Fitters reach the plug-in terminal blocks in a painting robot's elbow through a window 48 mm wide and 64 mm high, and this piece closes it against paint mist and splashed water, to IP54. The window lies in the middle of a flat machined pad, 72 x 90 mm with 8 mm corner radii, which has four M4 threads at 29 mm to each side of the centre and 38 mm above and below it; a rubber gasket 1 mm thick lies between and should be squeezed to 0.8 mm. The piece carries no load but its screws, is seen from outside, comes off for service, and is made 200 times a year.

A flat plate does all of this, so I have it cut by laser from 5052-H32 sheet. That alloy stands up to damp air, and it is painted like the housing. There is no tool to pay for at 200 a year.

The outline fills the pad, 72 x 90 mm, so the gasket is covered over its whole land of 12 to 13 mm. The corners are cut off by 5 mm, which follows the pad's radii to about half a millimetre and leaves no sharp point for a sleeve or a cloth.

Four 4.5 mm holes take the M4 screws with enough play for a cast and milled pad.

The sheet is 4 mm thick, but with the gasket of solid rubber that is drawn under it the cover can still leak. Rubber 1 mm thick can't spread on a land 12 mm wide, and takes 10 MPa or more to be squeezed by a fifth. On the gasket's 3,400 mm2 that is 34 kN, which four M4 screws can't give, so a thicker plate alone is no cure. The screws stand 76 mm apart on the long sides, and the plate bows up between them and presses too little midway.

So the gasket must change before the cover is made, and I ask its designer for soft closed-cell rubber, still 1 mm thick, with its four screw holes 9 mm wide. That takes about 0.06 MPa, or 0.72 N on each millimetre of the land's length. Half the plate, 36 mm wide, then bows by 5 x 0.72 x 76^4 / (384 x 70,000 x 192) = 0.02 mm if its ends can tilt, and 0.18 of the 0.2 mm of squeeze is left midway. A sheet of 2.5 mm would bow by 0.1 mm and leave only half. So that the screws don't crush the soft rubber, each of its holes holds a plain M4 washer, 0.8 mm thick, on which the plate comes to rest. M4 x 12 screws then reach 7 mm into the threads. The model below has only the plate, and still lacks the soft gasket, its 9 mm holes and the washers. Whether the plate presses the gasket evenly enough between the screws has to be shown by a water test.

The model, in CadQuery:

```python
"""Square cover."""

import cadquery as cq

CLEAR = {2: 2.4, 3: 3.4, 4: 4.5, 5: 5.5, 6: 6.6, 8: 9, 10: 11, 12: 13.5}

LID_SIZE = (72, 90)  # the square cover
COVER_T = 4  # on a soft gasket it bows by 0.02 between the screws; 2.5 would bow by 0.1

result = (
    cq.Workplane("XY")
    .box(LID_SIZE[0], LID_SIZE[1], COVER_T, centered=(True, True, False))
    .edges("|Z")
    .chamfer(5)
    .faces(">Z")
    .workplane(origin=(0, 0, COVER_T))
    .rarray(2 * 29, 2 * 38, 2, 2)
    .hole(CLEAR[4])
)
```
